In a metal printer, a silicone blade pushes a heap of powder across the bed. This part closes an end of the blade, so that the heap can't run off sideways. Both ends need one.

Sizes count from the deck's surface and from the blade's front face.

- Blade: 144 mm long, 3 mm thick, its edge 0.05 mm above the deck.
- Aluminium holder: its ends are flush with the blade's. The end face lies 3 to 13 mm behind the blade's front and is free for fixing from 7 to 75 mm up, but for the groove that holds the blade: 3 to 5 mm behind the blade's front, 7 to 11 mm up.
- Heap: at most 1 cm³ of cobalt-chrome powder a sweep, taken from a bore of 130 mm.
- Motion: 300 mm at 200 mm/s. A suction hood 45 mm high stands only 5 mm beyond one end of the blade.
- The part must not scrape the deck.
- Surroundings: dry argon with metal dust.
- Quantity: 120 a year.

First, how big is the heap? Spread over 130 mm, 1000 mm³ makes a section of 7.7 mm². If it lies at 30°, it is about 3 mm high and 5 mm long. The cheek reaches 14 mm ahead of the blade and is 8 mm high at its nose, which leaves room for an uneven heap. From there its edge slopes up to the holder.

The lower edge stays 0.5 mm above the deck, so only the soft blade works close to the surface. That height has to be set: the 3.4 mm holes leave the M3 screws 0.2 mm of play all round, and with the screws 18 mm apart and the nose 21 mm ahead of them, it could sink by 0.5 mm, onto the deck. So once the blade is at its height, the cheek is laid on a 0.5 mm feeler strip while its screws are tightened.

The suction hood calls for a thin part. A 1.5 mm sheet and an M3 button head of 1.65 mm take 3.15 of the 5 mm, and 1.85 mm remain. Two screws, 18 mm apart, keep the cheek from turning.

It is a flat laser-cut blank, so the same piece fits either end. Stainless steel needs no coating that the powder could wear off. The blanks are tumbled and passivated.

The model, in CadQuery:

```python
"""Blade cheek. The face on the holder's right end is x = 0.

The deck's surface is z = 545. The blade's front face is y = 374.5 and looks toward -y.
"""

import cadquery as cq


def span(size, middle=0):
    return middle - size / 2, middle + size / 2


CLEARANCE = {3: 3.4, 4: 4.5, 5: 5.5, 6: 6.6, 8: 9}
SHEET = 1.5
DECK_Z = (525, 545)
BED = DECK_Z[1]  # the powder's surface
PARK_Y = 380
BLADE_Y = span(3, PARK_Y - 4)
CHEEK_Y, CHEEK_Z = (BLADE_Y[0] - 14, BLADE_Y[1] + 10), (BED + 0.5, BED + 36)  # they keep the heap from running off the blade's ends
CHEEK_BOLTS = [(BLADE_Y[1] + 5, BED + z) for z in (12, 30)]
HOLDER_Y = (BLADE_Y[1], BLADE_Y[1] + 10)

(front, back), (low, high) = CHEEK_Y, CHEEK_Z
cheek = (
    cq.Workplane("YZ")
    .polyline([(front, low), (back, low), (back, high), (HOLDER_Y[0], high), (front, low + 8)])
    .close()
    .extrude(SHEET)
    .edges("|X and (not <Z)")
    .fillet(2)
    .edges("|X and <Z")
    .fillet(1)
)
holes = cq.Workplane("YZ").pushPoints(CHEEK_BOLTS).circle(CLEARANCE[3] / 2).extrude(SHEET)

result = cheek.cut(holes)
```
